- Closes the opening on top of a mains tool's motor housing, where a wet hand may steady the tool.
- Datum: front end of the opening, on the middle plane; heights are from the motor's axis.
- The opening is 60.8 mm long and 17.3 mm wide, its floor 41.7 mm up. The housing beside it is about 49 mm high, rising to cheeks of 53.3 mm from 41 to 54 mm behind the datum.
- Each flank has a slot, 47.3 x 8.3 mm with round ends, centred 27.9 mm behind the datum and 38.3 mm up. The flank's surface there is about 18.5 mm from the middle plane.
- Two housing halves close on the part from the sides and must hold it without screws.
- Wires run below; their tops are 33.2 mm up.
- Only hand loads. Flame-rated, as it covers mains wiring.
- 60,000 a year.

The slots in the flanks can do the fastening. I give the plate two wings, 22 mm out from the middle, which enter the slots as the halves close and trap it. They also stand some 3.5 mm proud of the flanks.

Flame-rated ABS moulds cleanly and is stiff enough for a hand. The top is 60 mm long and 17 mm wide. It lies just above the housing at 49.6 mm and steps up to 53.5 mm to run level with the cheeks. Six cross ribs, 1.4 mm high, give a wet hand some hold.

Solid, the piece would sink and cool slowly, so stepped pockets core it from below and leave about 2 mm of roof and side wall, up to 3.5 mm at the wings' ends and some 5 mm under the rear slope. The mould parts on the middle plane and a slide forms the pockets. The lowest edge stays about 1 mm above the wires.

The model, in FreeCAD:

```python
"""Top plate. X runs to the rear, and the front end of the opening is at x = 142.6; z is the height from the motor's axis."""

import math

import FreeCAD as App
import Part
from FreeCAD import Vector

DRAFT = 1.5
FINE = 0.5
WING, TOP_HALF = (170.5, 38.3, 47, 8), 8.5
# The raised end of the plate; its slope runs on down to the underside.
TOP_PLATE = [(174 - 7.6 * 3 / 3.9, 42), (203, 42), (203, 46), (196, 53.5), (177, 53.5)]


def side(points, depth=0):
    return [Vector(px, -depth, pz) for px, pz in points]


def rectangle(u, v, long, wide):
    a, b = long / 2, wide / 2
    return [(u - a, v - b), (u + a, v - b), (u + a, v + b), (u - a, v + b)]


def outline(points, inset, radii):
    """Edges of a convex polygon moved inwards; radii maps corner numbers to fillets."""
    corners = []
    for i, p in enumerate(points):
        a = (p - points[i - 1]).normalize()
        b = (points[(i + 1) % len(points)] - p).normalize()
        inward = (b - a) * (1 / a.cross(b).Length)
        corner = p + inward * inset
        if i in radii:
            r = radii[i] - inset
            start = corner + a * (inward.dot(a) * r)
            end = corner + b * (inward.dot(b) * r)
            middle = corner + inward * r - Vector(inward).normalize() * r
            corners.append((start, middle, end))
        else:
            corners.append((corner,))

    edges = []
    for i, corner in enumerate(corners):
        if len(corner) == 3:
            edges.append(Part.Arc(*corner).toShape())
        following = corners[(i + 1) % len(corners)]
        edges.append(Part.makeLine(corner[-1], following[0]))
    return edges


def slot_outline(u, v, long, wide, depth):
    r = wide / 2
    s = long / 2 - r
    a, b, c, d = side([(u - s, v - r), (u + s, v - r), (u + s, v + r), (u - s, v + r)], depth)
    right, left = side([(u + s + r, v), (u - s - r, v)], depth)
    return [
        Part.makeLine(a, b),
        Part.Arc(b, right, c).toShape(),
        Part.makeLine(c, d),
        Part.Arc(d, left, a).toShape(),
    ]


def solid_between(base, top):
    """Solid between two outlines, with flat sides and conical corners."""
    faces = [Part.Face(Part.Wire(base)), Part.Face(Part.Wire(top))]
    for e, f in zip(base, top):
        a, b = e.valueAt(e.FirstParameter), e.valueAt(e.LastParameter)
        c, d = f.valueAt(f.FirstParameter), f.valueAt(f.LastParameter)
        if isinstance(e.Curve, Part.Circle):
            angle = math.degrees(e.LastParameter - e.FirstParameter)
            faces.append(Part.makeLine(a, c).revolve(e.Curve.Center, e.Curve.Axis, angle))
        else:
            faces.append(Part.Face(Part.makePolygon([a, b, d, c, a])))
    return Part.Solid(Part.Shell(faces))


def tapered(points, along, taper, radii={}):
    inset = along.Length * math.tan(math.radians(taper))
    return solid_between(
        outline(points, 0, radii),
        outline([p + along for p in points], inset, radii),
    )


def tapered_slot(u, v, long, wide, depth, thickness, taper):
    inset = thickness * math.tan(math.radians(taper))
    return solid_between(
        slot_outline(u, v, long, wide, depth),
        slot_outline(u, v, long - 2 * inset, wide - 2 * inset, depth + thickness),
    )


def top_plate_pockets():
    x, z, length, _ = WING
    pockets = []
    for u, long, wide, top in (
        (x, length - 6, 37, z + 2),
        (173, 56, 13, 45.5),
        (170, 50, 13, 47.5),
        (186.5, 16, 13, 51.3),
    ):
        points = [Vector(px, py, z - 5) for px, py in rectangle(u, 0, long, wide)]
        pockets.append(tapered(points, Vector(0, 0, top - z + 5), DRAFT))
    return pockets[0].multiFuse(pockets[1:])


x, z, length, height = WING

wing = tapered_slot(x, z, length - 0.1, height - 0.1, 0, 22, FINE)

raised = tapered(side(TOP_PLATE), Vector(0, -TOP_HALF, 0), 1, {4: 1, 3: 2})
low = tapered(
    side([(143, 42), (190, 42), (190, 49.6), (143, 49.6)]),
    Vector(0, -TOP_HALF, 0),
    1,
)

plate = wing.fuse(raised.fuse(low))
for k in range(144, 174, 5):
    ridge = tapered(
        side([(k, 49), (k + 3.6, 49), (k + 2.4, 51), (k + 0.6, 51)]),
        Vector(0, -(TOP_HALF - 0.3), 0),
        1,
    )
    plate = plate.fuse(ridge)

plate = plate.cut(tapered_slot(x - 10, z, 22, 4, 20.2, 4, -10))
for k in (4, 8.5, 13, 17.5):
    groove = tapered(side(rectangle(x + k, z, 1.4, 10), 20.8), Vector(0, -3, 0), -10)
    plate = plate.cut(groove)
plate = plate.removeSplitter()

result = plate.fuse(plate.mirror(Vector(0, 0, 0), Vector(0, 1, 0)))
result = result.cut(top_plate_pockets()).removeSplitter()
Part.show(result)
```
